Crews open the top of a drone's body to change batteries. The cover wanted here keeps rain off the electronics, and a satellite receiver under it must see the sky.

Heights are from the hull's datum plane, radii from its upright axis.
- Body: a sphere of 219 mm radius that ends 76 mm up; the cover carries on its shape. Nothing may stand above 125 mm.
- A thin metal stiffening ring is bonded inside, to the skirt about 78 to 82 mm up and to the top at radius 159 to 166 mm. It takes the seal's push of roughly 100 N.
- Front: a hinge 30 mm long, its axis 208 mm from the centre and 79.7 mm up, with a 4 mm knuckle. It opens by 110 degrees or more.
- Rear: a latch keeper on two 2 mm rivets, 23 mm apart, 85 mm up.
- Outdoor use, knocks in transport, light weight.
- 300 a year.

The receiver rules out metal, and knocks rule out brittle plastics. Polycarbonate sheet is clear to radio and tough, and at 300 a year a single hollow forming tool is affordable.

I keep the wall at 0.9 mm, because the bonded ring gives the edge its stiffness. The top is a shallow crown of 900 mm radius, 115 mm up at the middle: it sheds water and is stiffer than a flat sheet. A 30 mm corner runs from there almost to the lower edge, so the sheet can flow without thinning sharply.

At the lower edge the corner runs into the body's sphere. There the skirt leans in by about 20 degrees, which also frees it from the tool. It ends 0.8 mm above the body's edge, so the seal and not the skirt takes the closing force.

After forming, the edge is trimmed, a 38 mm notch is cut for the hinge's knuckle, and two 2.1 mm holes are drilled for the keeper. Sunlight slowly makes bare polycarbonate brittle, so the outside then gets 0.06 mm of white paint that blocks ultraviolet, doesn't attack the plastic and holds no metal.

The model, in build123d:

```python
"""Lid."""

import math
from build123d import *

def sin(degrees):
    return math.sin(math.radians(degrees))


def cos(degrees):
    return math.cos(math.radians(degrees))


PAINT = 0.06
RIVET_HOLE = 2.1
BODY_R = 219
SEAM = 76
RIM = 77.5
LID_WALL = 0.9
LID_TOP, LID_CROWN, LID_CORNER, LID_GAP = 115, 900, 30, 0.8
SEAL_SQUEEZED = 4.3
LID_RING_Z = RIM + SEAL_SQUEEZED
LID_CORNER_Z = ((LID_CROWN - LID_CORNER) ** 2 - (BODY_R - LID_CORNER) ** 2 - (LID_CROWN - LID_TOP) ** 2) / (2 * (LID_CROWN - LID_TOP))
LID_CORNER_R = math.sqrt((BODY_R - LID_CORNER) ** 2 - LID_CORNER_Z ** 2)
HINGE_L = 30
HINGE_Y = -208
HINGE_NOTCH_L, HINGE_NOTCH_W, HINGE_NOTCH_Y, HINGE_NOTCH_Z = HINGE_L + 8, 10, HINGE_Y + 2.8, LID_RING_Z + 0.2
KEEPER_LEAN = 38
KEEPER_RIVET_ANGLE = 3.3
KEEPER = Plane((0, LID_CORNER_R + (LID_CORNER + PAINT) * cos(KEEPER_LEAN), LID_CORNER_Z + (LID_CORNER + PAINT) * sin(KEEPER_LEAN)),
               x_dir=(-1, 0, 0), z_dir=(0, cos(KEEPER_LEAN), sin(KEEPER_LEAN))).location
KEEPER_HOLES = [Rot(0, 0, side * KEEPER_RIVET_ANGLE) * KEEPER for side in (-1, 1)]


def lid_form(inset=0.0, skirt=10):
    with BuildPart() as form:
        with BuildSketch(Plane.XZ) as outline:
            Circle(BODY_R - inset)
            with Locations((0, LID_TOP - LID_CROWN)):
                Circle(LID_CROWN - inset, mode=Mode.INTERSECT)
            with Locations((0, SEAM - skirt)):
                Rectangle(BODY_R, LID_TOP, align=Align.MIN, mode=Mode.INTERSECT)
            fillet(outline.vertices().sort_by_distance((BODY_R, LID_TOP, 0))[0], LID_CORNER - inset)
        revolve(axis=Axis.Z)
    return form.part


def hinge_notch():
    with BuildSketch() as notch:
        with Locations((0, HINGE_NOTCH_Y)):
            SlotOverall(HINGE_NOTCH_L, HINGE_NOTCH_W)
    return notch.sketch


with BuildPart() as lid:
    add(lid_form())
    add(lid_form(LID_WALL), mode=Mode.SUBTRACT)
    split(bisect_by=Plane.XY.offset(SEAM + LID_GAP))
    extrude(Plane.XY.offset(SEAM) * hinge_notch(), HINGE_NOTCH_Z - SEAM, mode=Mode.SUBTRACT)
    with Locations(KEEPER_HOLES):
        Hole(RIVET_HOLE / 2, 2 * LID_WALL)

result = lid.part
```
